Please design the small rotor that lets a finger's sensing strip swing sideways and shows a sensor how far it has swung.

Datum: the vertical axis, at the rotor's underside; forward is toward the finger. Two ball bearings, 5 mm outside and 1.5 mm wide each, sit stacked from the underside up. Above them the pivot has a 2.8 mm shoulder, then a 4.5 mm head from 4.1 to 5 mm up. The walls around stand 13.6 mm apart, and 10 mm of height is free.

The strip, 6 mm wide, is clamped between two plates of 6.5 x 4.4 x 0.38 mm by an M2 x 3 screw, 4.3 mm forward of the axis; the lower plate lies 5.6 mm up. Two magnets, 2 mm across and 1 mm high, go flush in the underside at 4.6 mm radius, 22° to each side of straight back. Two solder terminals, 2.6 x 3.6 mm, need a flat on top, behind the axis.

It swings by about 13° each way under 18 N mm of tilt. Make 20 a year.

The rotor must be light, non-magnetic around its magnets and true to its bearings. Aluminium 6061, turned and then milled, gives all three.

The body is 13 mm across, which leaves 0.3 mm to each wall. A seat 3 mm deep takes both bearings with a light press. Above it a 4.1 mm hole clears the pivot's shoulder but not its head, so the head keeps the rotor on with 0.1 mm to spare.

Behind the axis the top is cut down to 4 mm: a flat for the terminals. In front, the clamp's pad stands at 5.6 mm and starts 2.4 mm from the axis, just clear of the 2.25 mm head radius. A cheek on each side, 7 mm apart, stops the 6.5 mm clamp plates from turning right round with the screw. Their corners, rounded to 0.8 mm, catch only after about 13°, so hold the plates square as the screw is tightened.

The M2 thread is 3.2 mm deep; the screw uses 2.1 mm of it. A wall of 0.8 mm remains between its hole and the bearing seat. The 2.1 mm magnet pockets leave room for glue.

The model, in FreeCAD:

```python
"""Drum. The strip is clamped off centre, on a pad between two cheeks, which is level for the index and middle fingers; the bearings and two opposed magnets go in from underneath."""

import math
import FreeCAD as App
import Part
from FreeCAD import Vector

MOUNT_CORNER = 1.3
DRUM_D, DRUM_H, DRUM_PAD, DRUM_PAD_W, DRUM_PAD_REAR, DRUM_SCREW, DRUM_TAP = 13, 4, 1.6, 7, 2.4, 4.3, 3.2
DRUM_HOLE = 4.1
DRUM_CHEEK = 4.5
DRUM_MAGNET_L = 1
DRUM_POCKET = 2.1
DRUM_MAGNET_R = 4.6
DRUM_MAGNET_TURN = 22
DRUM_LEAD_IN = 0.3
BEARING_D = 5
BEARING_W = 1.5
BEARING_SEAT = BEARING_D - 0.01
DRUM_MAGNETS = [(side * DRUM_MAGNET_R * math.sin(math.radians(DRUM_MAGNET_TURN)), -DRUM_MAGNET_R * math.cos(math.radians(DRUM_MAGNET_TURN))) for side in (-1, 1)]


def drum_pad(roll):
    return App.Placement(Vector(0, DRUM_SCREW, DRUM_H + DRUM_PAD), App.Rotation(Vector(0, 1, 0), roll))


roll = 0

pad = drum_pad(roll)
drum = Part.makeCylinder(DRUM_D / 2, DRUM_H + DRUM_CHEEK)

front = Part.makeBox(2 * DRUM_D, DRUM_D, DRUM_CHEEK, Vector(-DRUM_D, -DRUM_D, DRUM_H))
slot = Part.makeBox(DRUM_PAD_W, DRUM_D / 2, DRUM_CHEEK, Vector(-DRUM_PAD_W / 2, DRUM_PAD_REAR - DRUM_D / 2, DRUM_H))
slot = slot.makeFillet(MOUNT_CORNER, [e for e in slot.Edges if e.BoundBox.ZLength > DRUM_CHEEK / 2])
drum = drum.cut(front.fuse(slot).removeSplitter())

above_pad = Part.makeBox(DRUM_PAD_W, 2 * DRUM_D, DRUM_D, Vector(-DRUM_PAD_W / 2, -DRUM_D, 0))
drum = drum.cut(above_pad.transformed(pad.toMatrix()))

drum = drum.cut(Part.makeCylinder(BEARING_SEAT / 2, 2 * BEARING_W))
drum = drum.cut(Part.makeCone(BEARING_SEAT / 2 + DRUM_LEAD_IN, BEARING_SEAT / 2, DRUM_LEAD_IN))
drum = drum.cut(Part.makeCylinder(DRUM_HOLE / 2, DRUM_H + DRUM_CHEEK))

tap = Part.makeCylinder(2 / 2, DRUM_TAP + 0.8, Vector(0, 0, -(DRUM_TAP + 0.8)))  # M2
drum = drum.cut(tap.transformed(pad.toMatrix()))

for x, y in DRUM_MAGNETS:
    drum = drum.cut(Part.makeCylinder(DRUM_POCKET / 2, DRUM_MAGNET_L, Vector(x, y, 0)))

result = drum.removeSplitter()
Part.show(result)
```
